Behind a toy's 7.7 g battery cell lies its loudspeaker, and one piece must carry the first and hold down the second. Measured from the speaker's axis, with z = 0 on the face for the cell's adhesive pad and z pointing to the speaker, the pad covers 26 by 18 mm, centred at x = 2.25, y = -1.7. The polycarbonate shell's round speaker cup has a 20.4 mm mouth with a 1.1 mm wall and ends at z = 1.1, as do two ribs running out from it along x. The speaker is 20 mm in diameter. The back of its rim lies at z = 2.9 once its foam gasket is squeezed, its 10 mm magnet reaches forward to z = 0.4, and its terminals, 3.8 mm wide, reach z = 0.9 at y = 6.15, where the lead leaves upward. A fall of 1 m may pull the cell with 76 N.

Magnet and terminals reach past the cup's edge, so a closed floor will not fit. The tray is a plate 1.1 mm thick with a 10.6 mm hole for the magnet and a slot 5 mm wide, open at the top, for terminals and lead.

What remains under the pad is about 360 mm². In the fall the adhesive sees 76 / 360 = 0.2 MPa, which foam tape bears for a moment.

On the other side a ring 20 mm in diameter and 1.8 mm high enters the cup. It centres the tray, and its end presses the speaker's rim onto the gasket; the outer edge is chamfered by 0.3 mm as a lead-in. The plate is bonded on the cup's edge and also rests on the rib on the +x side, where it reaches out to x = 15.75. On the other side it ends at x = -11.25, still on the cup's edge and short of the rib.

It is injection moulded in polycarbonate, like the shell, so a common adhesive joins the two. The mould parts at the flat pad face.

CAD program (FreeCAD, mm):

```python
"""Cell tray. The cell's floor, from behind, about the speaker's axis. Its ring enters the cup and holds the speaker on its gasket."""

import FreeCAD as App
import Part
from FreeCAD import Vector

RIB = 1.1
LEAD_IN = 0.3
GASKET_ROOM = 1.0
CELL_L = 31.5
CELL_W = 20
CELL_BOARD_L = 4.5
CELL_Z = 0.8
CELL_PLAY = 0.4
CELL_SEAT = 11.6
TRAY_T, TRAY_R, TRAY_SLOT = 1.1, 3, 5  # the cell's floor, over the speaker's cup
CUP_Y = CELL_SEAT + TRAY_T
SPEAKER_Z = 2.5
SPEAKER_SEAT = 17.2
SPEAKER_D = 20
SPEAKER_H = 4
SPEAKER_RIM_H = 1.0
SPEAKER_SHEET = 0.5
SPEAKER_CUP = 10
MESH_T = 0.2
SPEAKER_Y = SPEAKER_SEAT - MESH_T - GASKET_ROOM

length = CELL_L - CELL_BOARD_L
width = CELL_W + CELL_PLAY
corner = Vector(CELL_BOARD_L / 2 - length / 2, CELL_Z - SPEAKER_Z - width / 2, 0)
tray = Part.makeBox(length, width, TRAY_T, corner)
tray = tray.makeFillet(TRAY_R, [e for e in tray.Edges if abs(e.Length - TRAY_T) < 1e-6])
tray = tray.fuse(Part.makeCylinder(SPEAKER_D / 2 + RIB, TRAY_T)).removeSplitter()

ring_h = SPEAKER_Y - SPEAKER_RIM_H - SPEAKER_SHEET - CUP_Y
ring = Part.makeCylinder(SPEAKER_D / 2, ring_h, Vector(0, 0, TRAY_T))
top = [e for e in ring.Edges if abs(e.CenterOfMass.z - TRAY_T - ring_h) < 1e-6]
ring = ring.makeChamfer(LEAD_IN, top)
ring = ring.cut(Part.makeCylinder(SPEAKER_D / 2 - RIB, ring_h, Vector(0, 0, TRAY_T)))
tray = tray.fuse(ring).removeSplitter()

# room for magnet, terminals and lead
room = Part.makeCylinder(SPEAKER_CUP / 2 + LEAD_IN, SPEAKER_H)
room = room.fuse(Part.makeBox(TRAY_SLOT, SPEAKER_D, SPEAKER_H, Vector(-TRAY_SLOT / 2, 0, 0)))
tray = tray.cut(room.removeSplitter())

result = tray.removeSplitter()
Part.show(result)
```
